On top of a walking robot's flat left sole goes a shoe-shaped cap. It gives the foot its look and covers the sole's top.

Datum: top of the sole, at the leg's centre line and inner face; u forward, v outward. The sole is 0.5 mm thick and runs from u = -15.5 to 14 and from v = 0 to 11.9, with corner radii of 4.6 mm at the toe and 1.6 mm at the heel. Two prongs, 3.6 mm wide at u = 9.4 and -9.8, run on from its inner edge to v = -9.7. The leg rises through the cap, 10.2 mm wide about u = 0 and out to v = 6.8.

The sole's underside has pockets 0.25 mm deep and 2.2 mm wide that run 4.1 mm in from the edge: at u = 6.15 and -6.6 on the inner edge, and 6.15 and -8.4 on the outer one. Notches in the sole's edge lead to them: on the outer edge 2.7 mm wide and 0.6 mm deep, and on the inner one 0.9 mm deep, from the leg to u = 7.5 and to u = -7.95. Nothing may stand below the sole, or the robot rocks. The body leaves 12 mm of height. It gets knocks from table objects. Yearly need: 50,000.

A closed, rounded shoe is a drawn shape, so it is pressed from 0.25 mm DC01 and painted. Its wall stands 0.2 mm inside the sole's edge, which keeps paint and edge off the table's obstacles.

The cap is 5.4 mm high. From u = 4 its top falls in an arc of 24 mm radius to the toe, and its upper edge is rounded by 2.4 mm. That reads as a shoe and also helps the draw. The heel corners have 2.8 mm radii for the same reason.

The opening for the leg is 10.4 mm wide and reaches v = 6.9, so there is 0.1 mm all round. It is open at the inner edge, and the cap can slide on from outside.

Four tabs, 1.9 mm wide and 3 mm long, fold into the pockets. Tab and pocket are both 0.25 mm, so the tabs lie flush and the robot stands on its sole.

CAD program (build123d, mm):

```python
"""Left foot: x runs down the leg, y outward and z forward.
The brief's datum lies at (17.2, 6.2, 0), so v is 6.2 more here than in the brief."""

from functools import cache
from math import pi
from build123d import *

TIN, TIN_R, TIN_TAB_R = 0.25, 0.25, 0.15
PLATE = 0.5
POCKET = TIN
LEG_Y = 6.2
LEG_L = 17.7
SOLE_OUT = 18.1
HEEL = -15.5
TOE = 14
TOE_R = 4.6
FOOT_TABS, FOOT_TAB_W, FOOT_TAB_L = {"in": (6.15, -6.6), "out": (6.15, -8.4)}, 1.9, 3
CAP_IN, CAP_H, CAP_EDGE, CAP_HEEL_R, TOE_FROM, TOE_ARC = 0.2, 5.4, 2.4, 2.8, 4, 24
COVER_Y = 13
COVER_HALF = 5.1
COVER_R = 0.6
PLAY = 0.1


def outline(corners):
    """A face through corners (u, v) or (u, v, radius)."""
    with BuildSketch() as sketch:
        Polygon(*[c[:2] for c in corners], align=None)
        for c in corners:
            if len(c) > 2 and c[2]:
                fillet(sketch.vertices().sort_by_distance(c[:2])[0], c[2])
    return sketch.face()


def box(u0, u1, v0, v1, r=0):
    """Corners of a rectangle, rounded at v1."""
    return [(u0, v0), (u1, v0), (u1, v1, r), (u0, v1, r)]


def wall(plane, corners, t=TIN, mode=Mode.ADD):
    extrude(plane * outline(corners), amount=t, dir=plane.z_dir, mode=mode)


def pierce(plane, corners, t=TIN):
    wall(plane, corners, t, Mode.SUBTRACT)


def edge(plane, u, v, way=90):
    return Plane(plane.location * Pos(u, v) * Rot(0, 0, way - 90))


def fold(at, spans, angle, t=TIN, r=TIN_R):
    """Bends the spans of an edge toward its +z (or -z), and gives the plane of the next wall."""
    axis = Axis(at.from_local_coords((0, 0, t + r if angle > 0 else -r)), at.x_dir if angle > 0 else -at.x_dir)
    for a, b in spans:
        section = Face(Wire.make_polygon([at.from_local_coords(p) for p in ((a, 0, 0), (b, 0, 0), (b, 0, t), (a, 0, t))]))
        revolve(section, axis, abs(angle))
    lift = Pos(0, 0, t + r if angle > 0 else -r)
    return Plane(at.location * lift * Rot(angle, 0, 0) * lift.inverse())


def tab_blank(through, length, t=TIN, r=TIN_TAB_R):
    """The length of a tab before it is folded."""
    return through - r + pi / 2 * (r + t / 2) + length


def tab(at, width, through, length, way, folded, t=TIN, r=TIN_TAB_R):
    """A round-ended tab that passes through other sheet and is folded flat on it, toward +z (way 1) or -z (way -1)."""
    half = width / 2
    if not folded:
        return wall(at, box(-half, half, 0, tab_blank(through, length, t, r), 0.45 * width), t)
    wall(at, box(-half, half, 0, through - r), t)
    wall(fold(edge(at, 0, through - r), [(-half, half)], 90 * way, t, r), box(-half, half, 0, length, 0.45 * width), t)


SOLE = Plane((LEG_L, 0, 0), (0, 0, 1), (-1, 0, 0))  # u forward, v outward, z up the leg


@cache
def cap_form(skin):
    """The cap's plan, raised to its height, falling in an arc toward the toe, and rounded all round."""
    gap, rim = CAP_IN + skin, LEG_L - PLATE
    with BuildPart() as form:
        wall(SOLE.offset(PLATE), [(HEEL + gap, LEG_Y + gap, CAP_HEEL_R - skin), (TOE - gap, LEG_Y + gap, TOE_R - gap),
                                  (TOE - gap, SOLE_OUT - gap, TOE_R - gap), (HEEL + gap, SOLE_OUT - gap, CAP_HEEL_R - skin)], 2 * CAP_H)
        with BuildSketch(Plane.XZ):
            with Locations((rim - CAP_H + TOE_ARC, TOE_FROM)):
                Circle(TOE_ARC - skin)
                Rectangle(2 * (TOE_ARC - skin), 2 * TOE_ARC, align=(Align.CENTER, Align.MAX))
        extrude(amount=-2 * SOLE_OUT, mode=Mode.INTERSECT)
        fillet([e for e in form.edges() if e.bounding_box().max.X < rim - 1 and not (e.geom_type == GeomType.LINE and abs(e.center().Z - TOE_FROM) < 0.01)], CAP_EDGE - skin)
    return form.part


folded = True

with BuildPart() as cap:
    add(cap_form(0))
    add(cap_form(TIN), mode=Mode.SUBTRACT)
    pierce(SOLE, box(-COVER_HALF - PLAY, COVER_HALF + PLAY, LEG_Y, COVER_Y + PLAY, COVER_R + TIN), 2 * CAP_H)
    for s, y, places in ((1, LEG_Y + CAP_IN, FOOT_TABS["in"]), (-1, SOLE_OUT - CAP_IN, FOOT_TABS["out"])):
        for z in places:
            tab(Plane((LEG_L - PLATE, y, z), (0, 0, s), (0, s, 0)), FOOT_TAB_W, PLATE - POCKET, FOOT_TAB_L, 1, folded)

result = cap.part
```
